Each drive unit of a robotic mower is bolted through the side wall of a plastic tub. This part lies inside, takes the bolts, and is the hard stop that the unit is pulled against. Sizes are from the wheel's axis.

- Four M4 bolts come through the wall at (±25.5, ±20). Round each, a 7 mm plastic pilot bears on this part.
- A 53 mm gearmotor slides in along the axis after this part is in place. It needs a 54 mm passage.
- The tub's floor is 29 mm below the axis.
- The part drops in from above, into a slot 3.6 mm wide at its foot, and lands on two ribs 28 mm below the axis at x = ±27.4.
- Ribs to left and right are 74.4 mm apart. The flat seat ends 34 mm above the axis.
- It must hold itself in place until the bolts arrive. Damp air; 20,000 a year.

Four loose nuts behind a gearmotor can't be held with a spanner, so one tapped plate replaces them. A closed ring won't fit: the passage already reaches 27 mm down and the floor is at 29. I therefore leave the bottom open and get a horseshoe, with a 36 mm gap between its feet.

It is 73.6 mm wide, so the side ribs locate it, and its feet stand on the two lower ribs. That puts the threads in line with the bolts before anyone touches them. Over the gearmotor 6 mm of steel joins the two sides.

The sheet is 3.42 mm thick. This slips into the slot and gives nearly five turns of M4 thread. Mild steel is enough, because the pilots press on it directly and hardly bend it. It is blanked from strip, then drilled and tapped in a jig, tumbled, and zinc plated against damp.

CAD program (build123d, mm):

```python
"""Nut plate."""

import math
from build123d import *

SIDES = (-1, 1)
BLOCK_BOLTS = [(u * 25.5, v * 20) for u in SIDES for v in SIDES]
NUT_PLATE, NUT_PLATE_T = (36.8, 18, -28, 33), 3.42  # half its width and half its gap; its foot and top from the axle
MOTOR_HOLE = 54


def tan(degrees):
    return math.tan(math.radians(degrees))


def outline(corners, grow=0, z=0):
    """The wire round anticlockwise corners (x, y, radius), moved out by grow."""
    marks = []
    for k, (x, y, r) in enumerate(corners):
        here = Vector(x, y, z)
        come = (here - Vector(*corners[k - 1][:2], z)).normalized()
        go = (Vector(*corners[(k + 1) % len(corners)][:2], z) - here).normalized()
        turn = math.atan2(come.cross(go).Z, come.dot(go))
        out = Vector(come.Y + go.Y, -come.X - go.X).normalized()
        here += out * (grow / math.cos(turn / 2))
        r = r and max(r + grow * math.copysign(1, turn), 0.5)
        leg = r * math.tan(abs(turn) / 2)
        marks.append((here - come * leg, here - out * math.copysign(r / math.cos(turn / 2) - r, turn), here + go * leg, r))
    edges = []
    for k, (start, middle, end, r) in enumerate(marks):
        edges.append(Edge.make_line(marks[k - 1][2], start))
        if r:
            edges.append(Edge.make_three_point_arc(start, middle, end))
    return Wire(edges)


def pin(at, root, tip, d, draft=0):
    """A round post or cored hole along z, d across at its tip and wider by draft toward its root."""
    plane = Plane((*at[:2], root), z_dir=(0, 0, 1 if tip > root else -1))
    length = abs(tip - root)
    return Solid.make_cone(d / 2 + length * tan(draft), d / 2, length, plane) if draft else Solid.make_cylinder(d / 2, length, plane)


def nut_plate_outline():
    """Corners (x, y, radius) of a horseshoe round the gearbox."""
    (half, gap, foot, top), r = NUT_PLATE, MOTOR_HOLE / 2
    slant = r * math.sqrt(2)
    side = [(r, r, r - 1), (r, r - slant, r - 1), (gap, gap - slant, 2), (gap, foot, 2), (half, foot, 3), (half, top, 3)]
    return side + [(-x, y, radius) for x, y, radius in reversed(side)]


with BuildPart() as plate:
    extrude(Face(outline(nut_plate_outline())), NUT_PLATE_T, dir=(0, 0, 1))
    add([pin(at, 0, NUT_PLATE_T, 4) for at in BLOCK_BOLTS], mode=Mode.SUBTRACT)  # M4

result = plate.part
```
